Two spray pumps stand partly below the lower deck of a drone, in an opening behind its camera mount. They need a carrier.

Distances are forward from the front rail's screw line and down from the deck's underside.

- Rear fixing: two M4 threads in the rail, 30 mm either side of the middle, reached through the deck.
- Front fixing: the underside of the camera mount, 74 mm down, with two 2.9 mm tapping screws 155 mm forward, 14 mm either side.
- Pumps: centred 52 and 108 mm forward, each on four M3 screws at ±28 across and ±19 along, driven from below.
- Two 10 mm suction hoses pass from behind to the pumps, 62 mm down. Their tee, on one M3 screw in the middle, 48 mm down, hangs just behind them.
- Load: about 1.1 kg, at 4 g in a hard landing.
- Chemicals and washing. 300 a year.

The two fixings lie 74 mm apart in height, so the carrier is a Z: a flange under the deck, a wall down, and a floor running forward to the camera mount. Held at both ends, it doesn't hang from the rail like a shelf.

Two bends in 2 mm 5052 sheet make it, and that alloy bends without cracking. At 300 a year a laser and a press brake need no tool of their own. In a hard landing 43 N acts on a floor about 145 mm long. Where the floor is 70 mm wide, that gives some 33 MPa.

Under the pumps the floor widens to 132 mm. The wall is notched at both edges for the suction hoses, and a hole between them takes the tee's screw, so the hoses need no bracket. Anodising protects it.

Notches that ended just below the hoses, 7 mm above the floor's underside, would leave strips that bend out of true, as the usual 12 mm die needs a leg of 8.5 mm. So both notches run on down through the bend and 2 mm into the flat floor. That leaves 44 mm of width there, where even the floor's full bending moment gives only 53 MPa.

CAD program (CadQuery, mm):

```python
"""Pump tray, in the drone's coordinates: x to the right as seen from the front, y to the rear, z up.

The front rail's screw line is at y = -146, the deck's underside at z = 431.
"""

import cadquery as cq

SIDES = (1, -1)
CORNERS = [(1, -1), (1, 1), (-1, 1), (-1, -1)]  # front right, rear right, rear left, front left
ARM_Z = 463
SHEET, BEND_R, FRAME_H = 2, 2, 60
DECK_LOW = ARM_Z - FRAME_H / 2
DECK_UNDER = DECK_LOW - SHEET
RAIL_SCREWS = (-115, -30, 30, 115)
RAIL_FRONT = -146
PILLAR_Y = 301
FORK_Z = 357
PUMP_Y = (-254, -198)
PUMP_SCREW = (28, 19)
INLET_Z = 369
TRAY_X, TRAY_WALL_Y, TRAY_FRONT, TRAY_WIDE = (-54, 78), -163, -308, 70

TRAY_HOLES = [(x, RAIL_FRONT) for x in RAIL_SCREWS[1:3]]
FORK_HOLES = [(s * 14, -PILLAR_Y) for s in SIDES]
PUMP_HOLES = [(sx * PUMP_SCREW[0], y + sy * PUMP_SCREW[1]) for y in PUMP_Y for sx, sy in CORNERS]

# The bent sheet's section: floor, wall and top flange
OUTER_R = BEND_R + SHEET
WALL_FRONT, WALL_REAR = TRAY_WALL_Y - SHEET / 2, TRAY_WALL_Y + SHEET / 2
FLOOR_LOW, FLANGE_LOW = FORK_Z - SHEET, DECK_UNDER - SHEET
FLANGE_END = RAIL_FRONT + 9

sheet = (
    cq.Workplane("YZ")
    .moveTo(TRAY_FRONT, FLOOR_LOW)
    .lineTo(WALL_REAR - OUTER_R, FLOOR_LOW)
    .tangentArcPoint((WALL_REAR, FLOOR_LOW + OUTER_R), relative=False)
    .lineTo(WALL_REAR, FLANGE_LOW - BEND_R)
    .tangentArcPoint((WALL_REAR + BEND_R, FLANGE_LOW), relative=False)
    .lineTo(FLANGE_END, FLANGE_LOW)
    .lineTo(FLANGE_END, DECK_UNDER)
    .lineTo(WALL_FRONT + OUTER_R, DECK_UNDER)
    .tangentArcPoint((WALL_FRONT, DECK_UNDER - OUTER_R), relative=False)
    .lineTo(WALL_FRONT, FORK_Z + BEND_R)
    .tangentArcPoint((WALL_FRONT - BEND_R, FORK_Z), relative=False)
    .lineTo(TRAY_FRONT, FORK_Z)
    .close()
    .extrude(TRAY_WIDE / 2, both=True)
)

floor = (
    cq.Workplane("XY", origin=(TRAY_X[0], TRAY_FRONT + 16, FLOOR_LOW))
    .box(TRAY_X[1] - TRAY_X[0], TRAY_WALL_Y - 10 - (TRAY_FRONT + 16), SHEET, centered=False)
    .edges("|Z")
    .fillet(8)
)
tray = sheet.union(floor)

# Each hose's notch runs on down through the bend and 2 mm into the flat floor: a strip below it would be too short for the die
for side in SIDES:
    wall_notch = (
        cq.Workplane("XZ", origin=(side * 36, TRAY_WALL_Y, INLET_Z - 5.5))
        .rect(28, 29)
        .extrude(SHEET, both=True)
        .edges("|Y")
        .fillet(5)
    )
    floor_notch = (
        cq.Workplane("XY", origin=(side * 36, TRAY_WALL_Y, FORK_Z - 2 * SHEET))
        .rect(28, 2 * (SHEET / 2 + BEND_R + 2))
        .extrude(INLET_Z - FORK_Z + 2 * SHEET)
        .edges("|Z")
        .fillet(1.5)
    )
    tray = tray.cut(wall_notch).cut(floor_notch)

result = (
    tray
    .copyWorkplane(cq.Workplane("XY", origin=(0, 0, FORK_Z)))
    .pushPoints(PUMP_HOLES + FORK_HOLES)
    .hole(3.4, SHEET)
    .copyWorkplane(cq.Workplane("XY", origin=(0, 0, DECK_UNDER)))
    .pushPoints(TRAY_HOLES)
    .hole(4.5, SHEET)
    .copyWorkplane(cq.Workplane("XZ", origin=(0, WALL_FRONT, INLET_Z + 14)))
    .pushPoints([(0, 0)])
    .hole(3.4, SHEET)
)
```
